A welding torch's cable, Ø22 with a Ø27 plug on its end, passes through the steel tool flange of a robot. The plug sits in the torch, which turns ±220° with the flange, so the cable twists and rubs where it leaves the bore, and 300 robots a year need something to keep the two apart. Put z = 0 on the floor of the flange's Ø45 recess, with the bore upward: it is Ø34 and ends at z = 76, where the cable bends away. The torch's adapter enters the recess from below, its Ø36-bored rim stops at z = -1, and the plug must go through whenever the cable is changed.

The lining must fit between a 34 bore and a 27 plug. An outside of 33.9 and a bore of 31 leave a wall of 1.45 and 2 mm round the plug. Acetal is slippery, so the cable slides on it and its twist spreads along its length instead of gathering just beyond the liner, and so thin a sleeve can still be turned from tube if a centre supports it.

A flange of Ø44 x 0.9 lies in the 1 mm gap above the adapter's rim. The rim covers it from Ø36 outward and traps it, so the liner has no fastener and comes out when the adapter is off.

The liner reaches z = 78, 2 mm beyond the steel, because the cable leans on that edge when the wrist bends. The bore has a 0.8 chamfer there and 0.5 at the flange, which also guide the plug.

The model, in FreeCAD:

```python
"""Cable liner. Keeps the torch cable off the tool flange's bore; the adapter traps its flange. Here z runs from the wrist centre, and the floor of the recess is at -151."""

import FreeCAD as App
import Part
from FreeCAD import Vector

FLANGE_Z = -155  # wrist centre to the tool face
J6_TOP = -75
FLANGE_RECESS_D = 45
FLANGE_BORE = 34
LINER_BORE = 31


def turned(*profile):
    """A solid about z from a closed profile of (diameter, z) or (diameter, z, chamfer)."""
    spots, points = [Vector(p[0] / 2, 0, p[1]) for p in profile], []
    for p, before, here, after in zip(profile, [spots[-1], *spots], spots, [*spots[1:], spots[0]]):
        points += [here + (other - here).normalize() * p[2] for other in (before, after)] if len(p) > 2 else [here]
    face = Part.Face(Part.makePolygon([*points, points[0]]))
    return face.revolve(Vector(0, 0, 0), Vector(0, 0, 1), 360)


LINER_FLANGE_Z = FLANGE_Z + 3.1

d, flange, top = FLANGE_BORE - 0.1, FLANGE_RECESS_D - 1, J6_TOP + 2
liner = turned((LINER_BORE, LINER_FLANGE_Z, 0.5), (flange, LINER_FLANGE_Z), (flange, FLANGE_Z + 4), (d, FLANGE_Z + 4), (d, top, 0.3), (LINER_BORE, top, 0.8))

result = liner
Part.show(result)
```
